Cables drop out of a control box through a row of 13 glands, 360 mm long, and have to be gathered and led off sideways. The box stands on two arms of slotted profile with 140 mm between them. Taking one arm's inner face and the line of its slot as datum, the glands hang 30 mm in front of the face. The box's floor is 20 mm above the slot, and the glands reach 25 mm below the floor. M6 screws can be set anywhere along the slot. The thickest cable is 8 mm and bends at a radius of 26 mm. The cables weigh on the part with about 30 N, and fitters must be able to lay them in from the open side. Build rate: 12 a year.

This is a channel bent from one sheet and hung on the arm by its tall wall. It is 390 mm long, so it reaches past both end glands.

The floor's underside lies 77 mm below the slot, which leaves 70 mm under the gland mouths: room for a 26 mm bend and a layer of cables. The channel is 70 mm wide, half the space between the arms, with the glands over its middle part. The back wall is 89 mm high and ends 8 mm under the box. The front lip is only 30 mm high, so cables are laid in over it.

Galvanised steel of 1.5 mm needs no paint. With 30 N acting 35 mm from the wall, the bend sees 1,050 N mm / 146 mm³ = 7 MPa. Two 6.6 mm holes take the screws.

CAD program (FreeCAD, mm):

```python
"""Cable trough. z = 0 is the underside of its floor; the arm's inner face is at y = 70 and the line of its slot at z = 77. The end glands are at x = -263 and x = 97."""

import math

import FreeCAD as App
import Part
from FreeCAD import Vector

GRID = 40
LEG_Z = 70
LEG_LENGTH = 795
RAIL_Z = LEG_Z + LEG_LENGTH
RAIL_TOP = RAIL_Z + 2 * GRID
POST_LENGTH = 400
GANTRY_TOP = RAIL_TOP + POST_LENGTH
BEAM_ZS = (1190, GANTRY_TOP - GRID / 2)
ARM_Y = 90
BOX_T = 1.5
TROUGH_XS, TROUGH_YS, TROUGH_Z, TROUGH_WALLS, TROUGH_SCREW_XS = (-280, 110), (0, ARM_Y - GRID / 2), 1248, (30, 89), (-250, 80)
X = Vector(1, 0, 0)
Y = Vector(0, 1, 0)
CLEARANCE = {3: 3.4, 4: 4.5, 5: 5.5, 6: 6.6, 8: 9}


def bent_strip(front, back, lip, wall, t, x):
    """The section at x of a trough of sheet of thickness t, bent to an inside radius of t."""
    outer = 2 * t
    diagonal = math.sqrt(0.5)

    def line(a, b):
        return Part.LineSegment(Vector(x, *a), Vector(x, *b)).toShape()

    def bend(a, b, y, side, radius):
        """An arc from a to b about the bend's centre at y; side is -1 at the front and 1 at the back."""
        middle = Vector(x, y + side * radius * diagonal, outer - radius * diagonal)
        return Part.Arc(Vector(x, *a), middle, Vector(x, *b)).toShape()

    y0, y1 = front + outer, back - outer
    edges = [
        line((front, lip), (front, outer)),
        bend((front, outer), (y0, 0), y0, -1, outer),
        line((y0, 0), (y1, 0)),
        bend((y1, 0), (back, outer), y1, 1, outer),
        line((back, outer), (back, wall)),
        line((back, wall), (back - t, wall)),
        line((back - t, wall), (back - t, outer)),
        bend((back - t, outer), (y1, t), y1, 1, t),
        line((y1, t), (y0, t)),
        bend((y0, t), (front + t, outer), y0, -1, t),
        line((front + t, outer), (front + t, lip)),
        line((front + t, lip), (front, lip)),
    ]
    return Part.Face(Part.Wire(edges))


(front, back), (lip, wall) = TROUGH_YS, TROUGH_WALLS
part = bent_strip(front, back, lip, wall, BOX_T, TROUGH_XS[0]).extrude(X * (TROUGH_XS[1] - TROUGH_XS[0]))
for x in TROUGH_SCREW_XS:
    part = part.cut(Part.makeCylinder(CLEARANCE[6] / 2, BOX_T, Vector(x, back, BEAM_ZS[1] - TROUGH_Z), -Y))

result = part
Part.show(result)
```
